The polyurethane drive tyre of a pallet truck wears, and the two sprung castors beside it must then sit higher in the truck; this part sets their height, in steps that a fitter can take out on site, for up to 6 mm of wear. It lies between a castor's top plate, 78 x 68 mm with 8 mm corner radii, and a flat carrier above, clamped by four M8 screws on a 60 x 50 mm pattern. The castor presses up with 250 N as it rides and 440 N at its upper stop, and passes on knocks from the floor. Floors are dry but are sometimes washed; the truck takes four, so 800 are needed a year.

Two steps of 3 mm cover the 6 mm of wear, and the springs take up the difference in between. Each step is one flat shim, so a fitter takes out one per castor and needs no measuring.

The shim has the castor plate's full outline, 78 x 68 mm with 8 mm corners. The clamped joint stays flat, and knocks don't bend the castor's thin plate over an edge.

Its four 9 mm holes are closed. Slots would let it be pulled out with the screws only loosened, but it could then also work its way out on the road. Taking four screws out is the accepted price.

The load is trivial for steel, so plain S235 sheet is laser-cut and tumbled to take off the burrs. Zinc plating keeps a shim from rusting fast to its neighbours before it is due to come out.

The part in build123d (millimetres):

```python
"""Castor shim. Between castor and carrier: it sets the castor's height against the drive tyre."""

from build123d import *

CASTOR_SHIM_T = 3
CASTOR_HOLES = (30, 25)
CLEAR = {3: 3.4, 4: 4.5, 5: 5.5, 6: 6.6, 8: 9, 10: 11, 12: 13.5}
SIDES = (-1, 1)


def holes(diameter, points):
    """A sketch of round holes."""
    with BuildSketch() as flat:
        with Locations(*points):
            Circle(diameter / 2)
    return flat.sketch


CASTOR_BOLTS = [(i * CASTOR_HOLES[0], j * CASTOR_HOLES[1]) for i in SIDES for j in SIDES]
CASTOR_PLATE = [2 * at + 18 for at in CASTOR_HOLES]

with BuildPart() as shim:
    with BuildSketch():
        RectangleRounded(*CASTOR_PLATE, 8)
        add(holes(CLEAR[8], CASTOR_BOLTS), mode=Mode.SUBTRACT)
    extrude(amount=CASTOR_SHIM_T)

result = shim.part
```
